- Covers the front of a motor drive's painted steel case and frames its controls.
- Datum: the front's lower left corner. The face is 86 wide and 250 high; its right edge is bent round with a radius of 2.4.
- Openings in the case, as centre (x, z) and size: terminals (18.5, 103), 21 x 148; display (54.5, 235), 29.8 x 12.3; network sockets (68.25, 185.25), 14.5 x 33.3; signal sockets (68.75, 124.85), 13.5 x 71.5.
- Four keys of 5 across at z 215.5, spaced 7.5 about x 54.5. They move in and out.
- A lamp of 3 across at (29.5, 197).
- Four flush fastener ends at x 34.5 and 74.5, z 211 and 241, should not show.
- Indoors, in a cabinet. 3,000 a year.

Film bonded over a bend lifts in time, so the overlay stops at x = 83, just before the right edge starts to curve. It measures 81.5 x 243.5 mm, with corners of R2.5 that don't catch.

It is die-cut from self-adhesive polyester, 0.25 mm thick. One stroke cuts the outline and every opening in register with each other.

The four large windows are 0.6 mm wider and higher than those in the case. A small error in sticking it on then leaves no film over an edge where a plug or the display must pass. Their corners are rounded by 0.8 mm against tearing.

The keys share one slot 7 mm wide instead of four holes, which would leave strips only 0.5 mm wide between them. The slot gives each key 1 mm all round. The lamp has a hole of 3.8 mm. The fastener ends lie under unbroken film.

The part in build123d (millimetres):

```python
"""Front overlay. x and y are the front's x and z."""

from build123d import *

STRIP_X, STRIP_Z, STRIP_W, STRIP_PITCH, STRIP_POLES = 18.5, 103, 20, 13, 11
BARRIER_T = 2
STRIP_L = STRIP_POLES * STRIP_PITCH + 2 * BARRIER_T
DISPLAY_X = 54.5
DISPLAY_Z = 235
DISPLAY_W = 29
DISPLAY_H = 11.5
KEYS, KEY_PITCH, KEYS_Z, BUTTON_D = 4, 7.5, 215.5, 5
LAMP_X, LAMP_Z, LAMP_D = 29.5, 197, 3
CONTROL_X = 75  # the control board's part side
JACK_W = 32.3
JACK_H = 13.5
JACK_Z = 185.25
DSUB_H = 12.5
DSUB_A = dict(z=140.5, flange=39.2, pitch=33.3, shell=24.6, pins=(9, 9, 8), first=8.625)  # CN1: D-sub shell A, 26 poles
DSUB_E = dict(z=105, flange=30.8, pitch=25, shell=16.3, pins=(5, 5, 5), first=4.315)  # CN2: D-sub shell E, 15 poles
DSUB_ENDS = (DSUB_E["z"] - DSUB_E["flange"] / 2, DSUB_A["z"] + DSUB_A["flange"] / 2)
WINDOWS = [
    (STRIP_X, STRIP_Z, STRIP_W + 1, STRIP_L + 1),
    (DISPLAY_X, DISPLAY_Z, DISPLAY_W + 0.8, DISPLAY_H + 0.8),
    (CONTROL_X - JACK_H / 2, JACK_Z, JACK_H + 1, JACK_W + 1),
    (CONTROL_X - DSUB_H / 2, sum(DSUB_ENDS) / 2, DSUB_H + 1, DSUB_ENDS[1] - DSUB_ENDS[0] + 1),
]
OVERLAY_X, OVERLAY_Z, OVERLAY_R, OVERLAY_T = (1.5, 83), (3, 246.5), 2.5, 0.25
CUT = Mode.SUBTRACT

with BuildPart() as overlay:
    with BuildSketch():
        with Locations((sum(OVERLAY_X) / 2, sum(OVERLAY_Z) / 2)):
            RectangleRounded(OVERLAY_X[1] - OVERLAY_X[0], OVERLAY_Z[1] - OVERLAY_Z[0], OVERLAY_R)
        for x, z, width, height in WINDOWS:
            with Locations((x, z)):
                RectangleRounded(width + 0.6, height + 0.6, 0.8, mode=CUT)
        with Locations((DISPLAY_X, KEYS_Z)):
            SlotCenterToCenter(KEY_PITCH * (KEYS - 1), BUTTON_D + 2, mode=CUT)
        with Locations((LAMP_X, LAMP_Z)):
            Circle(LAMP_D / 2 + 0.4, mode=CUT)
    extrude(amount=OVERLAY_T)

result = overlay.part
```
